The drum-shaped body of a sweeper is split across the middle. This part is the flat top of the fixed front half, and a laser scanner and its guard pass through it.

Datum: drum centre, x forward, y left, mm.

- A rolled aluminium wall, outer radius 325 and 1.52 thick, meets the underside at the rim.
- Two frame plates support the underside at y ±205 to 208, from x 2 to 186.
- The scanner is round, 60 across, at the datum.
- The guard's two legs are 24 × 1.9 in section. They pass through at (26, ±41.7), their long side at ±50° to x.
- Two aluminium lugs, 20 wide and 4.76 thick, are welded to the underside, one against the front face of each leg. The guard is screwed to them, so the deck carries it.
- The rear half's straight front edge is at x −15, and it is lifted off daily.
- Visible from above. 300 a year.

The wall is aluminium, so the deck is too, and the two are welded along the rim and ground. Grade 5052 welds well. At 2.28 mm the sheet is heavier than the wall, which helps at a long edge weld. It is laser cut with no bends.

The outline is half a disc of radius 325 mm, flush with the wall. Its straight edge lies on the drum's centre line, so 15 mm stays open to the rear half when that is lifted away.

A half-round cut of 31.5 mm radius leaves 1.5 mm round the scanner. The guard's legs pass through slots of 24.6 × 2.4 mm, which gives 0.3 mm at each end and 0.25 mm on each face. About 5 mm of metal remains between each slot and the scanner's cut.

CAD program (build123d, mm):

```python
"""Front deck."""

import math
from build123d import *

STEEL_THIN = 1.21
STEEL_MID = 1.9
STEEL_THICK = 3.04
ALU_THICK = 2.28
BEND_R = {STEEL_THIN: 1.6, STEEL_MID: 2, ALU_THICK: 2.5, STEEL_THICK: 3.2}  # inside radius by thickness
SIDES = (1, -1)  # left, right
DRUM_R = 325
LIDAR_D = 60
GUARD_CORNER = (36, 49)
GUARD_LEG_ANGLE = 50
GUARD_LEG_W = 24


def polar(radius, degrees, z=0):
    return Vector(radius * math.cos(math.radians(degrees)), radius * math.sin(math.radians(degrees)), z)


def facing(point, normal, x_dir=None):
    """A place whose z axis is the normal."""
    return Plane(origin=point, x_dir=x_dir, z_dir=normal).location


GUARD_LEG_OUT = BEND_R[STEEL_MID] + STEEL_MID


def guard_leg(side, z=0):
    """The middle of a leg's bend line: x along the leg, z the way its outer face looks."""
    along = polar(1, side * GUARD_LEG_ANGLE)
    middle = Vector(GUARD_CORNER[0], side * GUARD_CORNER[1], z) - along * (GUARD_LEG_W / 2)
    return facing(middle, polar(1, side * (GUARD_LEG_ANGLE + 90)), along * -side)


with BuildPart() as part:
    with BuildSketch():
        Circle(DRUM_R)
        Rectangle(DRUM_R, 2 * DRUM_R, align=(Align.MIN, Align.CENTER), mode=Mode.INTERSECT)
        Circle(LIDAR_D / 2 + 1.5, mode=Mode.SUBTRACT)
        for side in SIDES:
            with Locations((guard_leg(side) * Pos(0, 0, GUARD_LEG_OUT - STEEL_MID / 2)).position):
                Rectangle(GUARD_LEG_W + 0.6, STEEL_MID + 0.5, rotation=side * GUARD_LEG_ANGLE, mode=Mode.SUBTRACT)
    extrude(amount=ALU_THICK)

result = part.part
```
